A piston in an air gripper pushes two finger rollers through this plate, 71 N on each, while the contact lines wander between 14.6 and 16.4 mm from the piston's axis. The plate fixes to a 13.045 mm spigot, 2.7 mm long, on an aluminium piston with a 17 mm shoulder, and travels 1.94 mm inside a housing whose slot is 10 mm wide and 42 mm long across a 21 mm bore. The rollers are hardened, 7 mm in diameter and 4.8 mm long; from the face they run on there is 4.1 mm to the slot's floor at the rearmost position. Yearly need: 6,000.

A flat part with hardened rollers running on it suits C45 strip: blanked, hardened, then ground on the running face and in the bore.

The outline is a 20 mm hub that clears the 21 mm bore, with two wings 9.4 mm wide in the 10 mm slot. The wings end 18 mm from the axis, 1.6 mm beyond the outermost contact line. Their 1.5 mm corner radii leave 6.4 mm of straight edge for a 4.8 mm roller.

At 2.9 mm thick the plate leaves 1.2 mm to the slot's floor. The weakest section is through the hole, 7 mm wide in total. With the shoulder's support spread round its ring, 71 N × 11.6 mm there gives about 84 MPa.

The 13.0 mm bore is a press fit on the spigot, with a 0.3 mm countersink at the back to start it.

CAD program (CadQuery, mm):

```python
"""Thrust plate. The rollers run on z = 0; the wings lie along y."""

import cadquery as cq

LAND_CHAMFER = 0.3
PLATE_W, PLATE_H, PLATE_T, PLATE_R = 36, 9.4, 2.9, 1.5
PLATE_HUB, PLATE_BORE = 20, 13


plate = (
    cq.Workplane("XY")
    .rect(PLATE_H, PLATE_W)
    .extrude(PLATE_T)
    .union(cq.Workplane("XY").circle(PLATE_HUB / 2).extrude(PLATE_T))
    .edges("|Z")
    .filter(lambda e: abs(e.Center().y) > PLATE_H / 2)
    .fillet(PLATE_R)
    .faces(">Z")
    .workplane(origin=(0, 0, PLATE_T))
    .cskHole(PLATE_BORE, PLATE_BORE + 2 * LAND_CHAMFER, 90)
)

result = plate
```
